A child changes this toy aircraft's battery by hand, from below. The case holds the cell, plugs in and locks. Coordinates in mm: x left, y aft of the bay's centre, z from the floor.

- Cell: 16 × 35 × 9, put in from below. A lid then closes the case at z 17.4, and two posts on it back the socket from below.
- Bay: mouth at z 21, roof at z 28.6, length 38.8. Guide ribs stand 19.3 apart. The side walls are 28.6 apart.
- Plug hangs at (11.4, −7.5), mouth at z 26. Its socket, 3.4 × 6.4 with a 4 mm grip, sits in the case. Both are keyed: round at the front end, square at the other.
- Fixed ledges: edges at x ±12.55, top at z 22.4, y −0.4 to 4.4.
- Holds 14 N downward. Frees at a finger force of 8 N or less.
- Stays 10 above the floor.
- 200,000 a year, straight-opening tool.

The case must be a box, a plug carrier and a spring at once, so ABS is moulded in one piece, open below. The shell is 19 × 38.5 mm with 0.9 mm walls, which leaves the cell room to swell. Chamfers of 1.2 mm on top lead it between the ribs. A side chamber seats the socket under the plug.

Each latch is a leaf that starts from a bar behind the case and runs forward beside it. It is 1.9 mm thick at the root and 1.3 mm at the barb, so that it bends evenly. The barb overlaps the ledge by 0.7 mm. Over the 14.9 mm from root to barb, that deflection would strain the root of an even 1.9 mm leaf by 1.5 × 1.9 × 0.7 / 14.9² = 0.9%. The taper makes the leaf nearly 1.5 times as supple, so the root sees about 0.6%. I estimate release at 4.1 N. The case's side then stops the leaf before it can be overbent: its front end touches after 1.65 mm, when the barb's middle has moved 1.4 mm and the root sees about 1.2%.

The buttons reach down to z 13, where fingers find them. Steel rises between the lips on each button to form the barb, so no slide is needed.

CAD program (CadQuery, mm):

```python
"""Battery case. A shell over the cell, open below, with a side chamber for the socket and its leads, and a latch on each side."""

import cadquery as cq

GLUE = 0.1
WALL, DRAFT, INSIDE_R, PLAY = 1.1, 0.6, 0.35, 0.2
FRAME_Z, DECK_Z = 21, 29.7  # rim of the battery bay and top of its roof
ROOF_Z = DECK_Z - WALL
BAY_W = 30.8
SPINE_TOP = 32.8  # top of the ribs on the bay's roof; the circuit board that the plug hangs from lies just above
LEDGE_H = 1.4
CASE_W, CASE_L, CASE_R, CASE_Z, CASE_TOP = 19, 38.5, 2, 17.4, ROOF_Z - 0.1
CASE_WALL, CASE_DRAFT, CASE_LEAD = 0.9, 0.5, 1.2  # the room is 17 by 36.5 by 10.2: a cell 0.5 over size goes in, and can still swell
BLISTER_X, BLISTER_Y, BLISTER_R, LEAD_Y, LEAD_SLOT = 14.15, -3.3, 1.3, -16.2, 3.6  # the side chamber for socket and leads, and its opening to the cell's head
LATCH_X, LATCH_ROOT, LATCH_Z, LATCH_TOP = 12.45, 16.5, 14.5, FRAME_Z - PLAY
LATCH_T, LATCH_ROOT_T, LATCH_BAR = 1.3, 1.9, 1.6  # the arm tapers, so that it bends evenly
BARB, BARB_Y, BARB_Z, BARB_TOP = 0.8, (0.1, 3.1), FRAME_Z + LEDGE_H + 0.1, 24.5  # abreast of the battery's centre of mass
BUTTON_Z, LIP, LIP_L = 13, 0.9, 1.9  # each button reaches 8 below the bay's mouth, and has a lip either side of the barb
BOARD_Z = SPINE_TOP + PLAY
BATTERY_PINS = (11.4, -7.5)
PLUG_W = 3.4
PLUG_L = 6.4
SHROUD_H = 7
GRIP_H = 4
BLISTER_TOP = BOARD_Z - SHROUD_H - PLAY


def drafted(w, l, z0, z1, draft, r=0, at=(0, 0)):
    """A block of w by l at z0 that narrows toward z1."""
    outline = cq.Sketch().rect(w, l)
    if r:
        outline = outline.vertices().fillet(r).reset()
    return cq.Workplane("XY", origin=(*at, z0)).placeSketch(outline).extrude(z1 - z0, taper=draft)


def tapered(points, z0, z1, draft, corners=(), r=0):
    """The block of an outline at z0 that narrows toward z1; the listed corners are rounded."""
    outline = cq.Sketch().polygon([*points, points[0]])
    for k in corners:
        outline = outline.vertices(cq.NearestToPointSelector((*points[k], 0))).fillet(r).reset()
    return cq.Workplane("XY", origin=(0, 0, z0)).placeSketch(outline).extrude(z1 - z0, taper=draft)


def across(plane, points, half):
    """The bar of a side view on the plane, half to each side."""
    return cq.Workplane(plane).polyline(points).close().extrude(half, both=True)


def lips():
    """From y to y of the two lips on a button; the mould's steel rises between them to the barb."""
    return [(BARB_Y[0] - PLAY - LIP_L, BARB_Y[0] - PLAY), (BARB_Y[1] + PLAY, BARB_Y[1] + PLAY + LIP_L)]


def latch():
    """The left latch: a deep leaf on a bar across the case's back, with a barb above its tip and a button below. The case's side stops it when it is pinched."""
    (tip, _), (_, heel) = lips()
    x0, x1, side, back, end = LATCH_X - LATCH_T, LATCH_X, CASE_W / 2, CASE_L / 2, CASE_L / 2 + LATCH_BAR
    arm = [(x1 - LATCH_ROOT_T, LATCH_ROOT), (x0, heel), (x0, BARB_Y[0]), (x0 + 0.35, tip), (x1, tip), (x1, end)]
    leaf = [*arm, (-1, end), (-1, back - CASE_WALL), (side - CASE_WALL, back - CASE_WALL), (side - CASE_WALL, LATCH_ROOT - 1), (side, LATCH_ROOT - 1), (side, LATCH_ROOT)]
    below = [*arm, (side - 2.5, end), (side - 2.5, back + PLAY), (x1 - LATCH_ROOT_T, back + PLAY)]
    under = [(tip - 1, BUTTON_Z), (heel, BUTTON_Z), (heel + 3, LATCH_Z), (end + 1, LATCH_Z), (end + 1, CASE_Z), (tip - 1, CASE_Z)]
    post = [(x0 + 0.05, LATCH_TOP), (x1 - 0.05, LATCH_TOP), (x1 - 0.05, BARB_Z), (x1 + BARB, BARB_Z), (x1 + BARB, BARB_Z + 0.4), (x1 - 0.2, BARB_TOP), (x0 + 0.09, BARB_TOP)]
    spring = (
        tapered(leaf, CASE_Z, LATCH_TOP, CASE_DRAFT, [0, 5, 11], 0.5)
        .union(tapered(below, CASE_Z, BUTTON_Z, CASE_DRAFT, [5, 8], 0.5).intersect(across("YZ", under, BAY_W)))
        .union(across("XZ", post, (BARB_Y[1] - BARB_Y[0]) / 2).translate((0, sum(BARB_Y) / 2, 0)))
    )
    for y0, y1 in lips():
        lip = cq.Workplane("XY", origin=(x1 - 0.5, y0 + 0.04, BUTTON_Z)).box(LIP + 0.5, y1 - y0 - 0.04, LIP, centered=False)
        spring = spring.union(lip)
    return spring


def keyed(inset, z0, z1, at):
    """The battery plug's section, round at its front end and square at the other."""
    w, l = PLUG_W - 2 * inset, PLUG_L - 2 * inset
    return (
        cq.Workplane("XY", origin=(*at, z0))
        .moveTo(-w / 2, l / 2)
        .lineTo(-w / 2, (w - l) / 2)
        .threePointArc((0, -l / 2), (w / 2, (w - l) / 2))
        .lineTo(w / 2, l / 2)
        .close()
        .extrude(z1 - z0)
    )


y0, (x, y), spring = -CASE_L / 2, BATTERY_PINS, latch()
shell = drafted(CASE_W, CASE_L, CASE_Z, CASE_TOP, CASE_DRAFT, CASE_R)
blister = drafted(BLISTER_X, BLISTER_Y - y0, CASE_Z, BLISTER_TOP, CASE_DRAFT, BLISTER_R, (BLISTER_X / 2, (BLISTER_Y + y0) / 2))
x1, y1 = BLISTER_X - CASE_WALL + 0.05, BLISTER_Y - CASE_WALL + 0.1
chamber = drafted(x1 - CASE_W / 2, y1 - y0 - CASE_WALL, CASE_Z, BLISTER_TOP - CASE_WALL, CASE_DRAFT, INSIDE_R, ((CASE_W / 2 + x1) / 2, (y0 + CASE_WALL + y1) / 2))
room = drafted(CASE_W - 2 * CASE_WALL, CASE_L - 2 * CASE_WALL, CASE_Z, CASE_TOP - CASE_WALL, CASE_DRAFT, CASE_R - CASE_WALL)

# The upper edges lead it into the bay
case = (
    shell.faces(">Z").edges().chamfer(CASE_LEAD)
    .union(blister.faces(">Z").edges().chamfer(0.5))
    .union(spring)
    .union(spring.mirror("YZ"))
    .cut(room.faces(">Z").edges().fillet(0.95))
    .cut(chamber)
)
# Seat of the socket, and the leads' way to the cell's head
case = (
    case.union(drafted(PLUG_W + 1, CASE_WALL, BLISTER_TOP - CASE_WALL, BLISTER_TOP - GRIP_H, DRAFT, at=(x, y - (PLUG_L + CASE_WALL) / 2 - GLUE)))
    .cut(keyed(-0.04, BLISTER_TOP - CASE_WALL, BLISTER_TOP, (x, y)))
    .cut(drafted(3, LEAD_SLOT, CASE_Z, FRAME_Z + 1, DRAFT, at=(CASE_W / 2, LEAD_Y + 0.3)))
)

result = case
```
